- Purpose: carries the bottle gates, clamp and sensors along a conveyor's side plate, and lets each be moved along and locked with a hex key.
- Datum: capping centre along the line, downstream positive; heights from the chain's top.
- Side plate: 3 mm stainless, flat from 15 to 158 mm below the chain; it may be drilled.
- Fittings, held in a plane 40 mm out from the plate, 76 mm below the chain: gates at −367 and −245, sensors at −306 and −76, clamp at 0. Gates and clamp are 70 mm wide.
- Rail brackets limit the length to −479 and +271.
- Load: the clamp pushes outward with 377 N, up to 44 mm above the chain.
- Two per machine, one each side; 400 a year. Damp cloths.

Fittings that must slide anywhere and lock want a continuous slot, so this is an extruded 40 × 80 aluminium profile (6063-T6) with 8 mm slots for M6 slot nuts. It is 40 mm deep, which puts the fittings in their plane.

The clamp's push decides which way it stands. With the 80 mm side upright, the rail's foot bears on the side plate 60 mm below the upper slot that holds it. The push acts 180 mm above that foot: 377 × 180 / 60 = 1,130 N, shared by the holding screws. A 40 mm square rail would have only 20 mm of lever and 2,640 N.

A length of 552 mm, from −420 to +132, takes the first gate with 18 mm to spare and leaves room to shift the clamp. The second side needs less, but one length keeps one part.

It is sawn and anodised, with no drilling. The two round ports in the section take the end caps' pegs.

CAD program (CadQuery, mm):

```python
"""Mounting rail, drawn on end: Z runs downstream from the end at -420 and X points down.
The section's centre lies 96 below the chain's top."""

import cadquery as cq

BOTH = (-1, 1)
CORE = {3: 2.5, 4: 3.3, 5: 4.2, 6: 5, 8: 6.8, 12: 10.2, 14: 12, 16: 14.5}
PROFILE = 40
MOUNT_L = 552
PORTS = [(s * PROFILE / 2, 0) for s in BOTH]
length = MOUNT_L

slot = [(4.1, 0), (4.1, -4), (9.5, -4), (9.5, -7), (4.5, -12)]
groove = (
    cq.Workplane("XY", origin=(0, PROFILE / 2, 0))
    .polyline([(-x, y) for x, y in slot] + slot[::-1])
    .close()
    .extrude(length)
)
chamber = cq.Workplane("XY").rect(15, 33).extrude(length).edges("|Z").fillet(2)
cores = cq.Workplane("XY").pushPoints(PORTS).circle(CORE[8] / 2).extrude(length)

rail = (
    cq.Workplane("XY")
    .rect(2 * PROFILE, PROFILE)
    .extrude(length)
    .edges("|Z")
    .fillet(2)
)
for x, end in ((-PROFILE / 2, 90), (PROFILE / 2, -90)):
    for a in (0, 180, end):
        rail = rail.cut(groove.rotate((0, 0, 0), (0, 0, 1), a).translate((x, 0, 0)))

result = rail.cut(chamber).cut(cores)
```
